- Takes the motor's power to the mast of a 450-size RC helicopter, through a one-way clutch in its middle.
- Pinion: brass, module 0.4, 13 teeth, 20 degrees, profile shift +0.3, on a shaft 32.6 mm from the mast.
- Clutch: 10 mm outside, 12 long, its outside knurled.
- Along the mast from the clutch's upper end, the pinion's teeth cover -0.4 to 4.4 mm. The next gear starts at 12.1.
- Torque 0.45 N m continuous, 0.7 peak, at 2,200 rpm. No lubrication; some dust.
- It should be light.
- Yearly need: one.

The centre distance sets the teeth: 2 × 32.6/0.4 - 13 = 150. The pinion is shifted by +0.3 to avoid undercut, so this gear takes -0.3 and the centres stay put.

I choose acetal because it runs dry against brass and is light. The blank is turned and reamed in one set-up, and then it is hobbed on a mandrel through that bore, so teeth and bore share an axis. At peak the teeth carry 0.7/0.030 = 23 N over a 4 mm face, which lies within the pinion's 4.8.

The hub is 15 mm across and 12 long, the clutch's full length. Its bore is 9.92 mm, so the knurled cup presses in and bites, with 2.5 mm of wall round it. Six 14 mm holes lighten the web. They leave 4 mm between neighbours and over 4 mm under the teeth.

The model, in CadQuery:

```python
"""Main gear, drawn upside down: z = 0 is the clutch's upper end, and z runs down the mast."""

import math
import cadquery as cq

LEAD_IN = 0.3
PLASTIC_FIT = 0.99
MAIN_MODULE, MAIN_TEETH, PINION_SHIFT, BACKLASH = 0.4, 150, 0.3, 0.04
ONE_WAY = (6, 10, 12)
GEAR_FACE = 4
GEAR_HUB_D = 15
GEAR_HOLES = (6, 18, 14)


def polar(r, angle):
    return r * math.cos(math.radians(angle)), r * math.sin(math.radians(angle))


def gear(module, teeth, shift=0.0):
    """An involute spur gear's outline, pressure angle 20 degrees, with a tooth on +x."""
    pitch, pressure = module * teeth / 2, math.radians(20)
    base, tip, root = pitch * math.cos(pressure), pitch + module * (1 + shift), pitch - module * (1.25 - shift)
    involute = lambda a: math.tan(a) - a
    thickness = module * (math.pi / 2 + 2 * shift * math.tan(pressure)) - BACKLASH
    half = lambda r: math.degrees(thickness / (2 * pitch) + involute(pressure) - involute(math.acos(base / r)))
    middle, step = (root + tip) / 2, 360 / teeth
    profile = cq.Workplane("XY").moveTo(*polar(root, -half(root)))
    for k in range(teeth):
        angle = k * step
        profile = (
            profile
            .threePointArc(polar(middle, angle - half(middle)), polar(tip, angle - half(tip)))
            .lineTo(*polar(tip, angle + half(tip)))
            .threePointArc(polar(middle, angle + half(middle)), polar(root, angle + half(root)))
        )
        if k < teeth - 1:
            profile = profile.lineTo(*polar(root, angle + step - half(root)))
    return profile.close()


count, hole_r, hole_d = GEAR_HOLES

result = (
    gear(MAIN_MODULE, MAIN_TEETH, -PINION_SHIFT)
    .polarArray(hole_r, 30, 360, count)
    .circle(hole_d / 2)
    .extrude(GEAR_FACE)
    .faces(">Z").workplane()
    .circle(GEAR_HUB_D / 2)
    .extrude(ONE_WAY[2] - GEAR_FACE)
    .faces(">Z").workplane()
    .hole(ONE_WAY[1] * PLASTIC_FIT + 0.02)
    # A reamed hole has a lead-in.
    .faces(">Z").edges(cq.selectors.RadiusNthSelector(0))
    .chamfer(LEAD_IN)
)
```
